In a robot's forearm a hollow shaft drives the wrist's bend, and a second shaft turns inside it. This is the hollow shaft's driven end. x runs along the shaft from the elbow axis.
- Ball bearing 50 x 65 x 7 at x 83 to 90.
- Gear, bore 50, at x 90 to 110, with a 6 x 6 x 14 key centred on 101.
- From x 116 on, it passes through a separately turning Ø54 hole.
- Oil seal for a 50 mm shaft at x 221 to 230.
- Tube Ø40 from x 248, with a socket Ø34.2, 37 deep, and a Ø4 pin hole at x 263.
- Inside: a Ø34 coupling up to x 145; a bearing 17 x 26 x 5 at x 146, which must slide, with a 1.4 mm spring washer behind it; then a Ø17 shaft.
- Torque 10 N m peak, 2,050 rpm, grease.
- 300 a year.

Four fits have to run true to each other here: bearing, seal track, inner bearing and tube. So the hub is turned in one piece, and these surfaces are ground in one holding. At 2,050 rpm the seal's lip rubs at π × 0.05 × 34.2 = 5.4 m/s, which is why the steel is 16MnCr5 with a case-hardened track.

From the rear, a Ø50 journal carries bearing and gear against a Ø56 shoulder at x 110. The shoulder ends at 114, 2 mm short of the narrower hole. A groove at the rear takes a snap ring that holds both on. The Ø50 seal track runs on to x 232, then tapers to the tube's 40 mm.

The spigot is 35 mm long and 0.05 mm over its socket, for a press fit, with a cross pin as well. The bore is Ø38 round the coupling and Ø22 round the shaft. Between them the inner bearing's seat is 0.01 mm over size, so that the spring washer can push the bearing along.

The model, in CadQuery:

```python
"""Rear hub. It lies along z: z here is the brief's x, from the elbow axis."""

import cadquery as cq

TIGHT = 0.02  # off a bore that grips a dowel or an idler's bearing
SNUG = 0.01  # by which a thin bearing's ring is gripped, or left free to float
PRESS = 0.05  # on a ground spigot or post that is pressed in

KEY_W, KEY_LENGTH, KEY_SHAFT = 6, 14, 3.5  # a DIN 6885 key, form A, and its depth in the shaft
B6803_OUTSIDE, B6803_WIDTH = 26, 5
B6810_BORE = 50
REAR_BEARING_X = 83
SHAFT_SEAL_BORE = 50  # keeps the elbow's grease out of the forearm
FLANGE_START = 110
SHAFT_TUBE = 40
SHAFT_TUBE_START = 248
SOCKET, SHAFT_SPIGOT, CROSS_PIN = 34.2, 35, (4, 8)
SPIGOT_R = (SOCKET + PRESS) / 2
PIN_IN = 15  # a cross pin from its tube's end
FLOATING_SEAT = (B6803_OUTSIDE + SNUG) / 2
INNER_BEARING = 146
WAVE_WASHER_HEIGHT = 1.4  # working height; it preloads the inner shaft's bearings
HUB_END, HUB_SHOULDER = 78, INNER_BEARING + B6803_WIDTH + WAVE_WASHER_HEIGHT
SPIGOT_END = SHAFT_TUBE_START + SHAFT_SPIGOT
SNAP_GROOVE = (REAR_BEARING_X - 1.6, 1.6, 48.8)
TUBE_KEY = 101

bearing_r, seal_r = B6810_BORE / 2, SHAFT_SEAL_BORE / 2

# The outline of (radius, height), with its chamfers
REAR_HUB = [
    (19, HUB_END + 0.5),
    (19.5, HUB_END),
    (bearing_r - 0.5, HUB_END),
    (bearing_r, HUB_END + 0.5),
    (bearing_r, FLANGE_START),
    (27.7, FLANGE_START),
    (28, FLANGE_START + 0.3),
    (28, FLANGE_START + 3.5),
    (27.5, FLANGE_START + 4),
    (seal_r, FLANGE_START + 4),
    (seal_r, 232),
    (SHAFT_TUBE / 2, 244),
    (SHAFT_TUBE / 2, SHAFT_TUBE_START),
    (SPIGOT_R, SHAFT_TUBE_START),
    (SPIGOT_R, SPIGOT_END - 1),
    (SPIGOT_R - 1, SPIGOT_END),
    (11, SPIGOT_END),
    (11, HUB_SHOULDER),
    (FLOATING_SEAT, HUB_SHOULDER),
    (FLOATING_SEAT, INNER_BEARING + 0.5),
    (FLOATING_SEAT + 0.5, INNER_BEARING),
    (19, INNER_BEARING),
]

hub = cq.Workplane("XZ").polyline(REAR_HUB).close().revolve(360, (0, 0, 0), (0, 1, 0))

# The groove of the retaining ring
start, width, floor = SNAP_GROOVE
groove = (
    cq.Workplane("XY", origin=(0, 0, start))
    .circle(floor / 2 + 10)
    .circle(floor / 2)
    .extrude(width)
)

# A closed keyway on the +x side
keyway = (
    cq.Workplane("YZ", origin=(bearing_r - KEY_SHAFT, 0, TUBE_KEY))
    .rect(KEY_W, KEY_LENGTH + 0.2)
    .extrude(KEY_SHAFT + 1)
    .edges("|X")
    .fillet(KEY_W / 2 - 0.01)
)

# For the tube shaft's cross pin, through one wall
pin_hole = (
    cq.Workplane("YZ", origin=(SHAFT_TUBE / 2, 0, SHAFT_TUBE_START + PIN_IN))
    .circle((CROSS_PIN[0] - TIGHT) / 2)
    .extrude(-(CROSS_PIN[1] + 2))
)

result = hub.cut(groove).cut(keyway).cut(pin_hole)
```
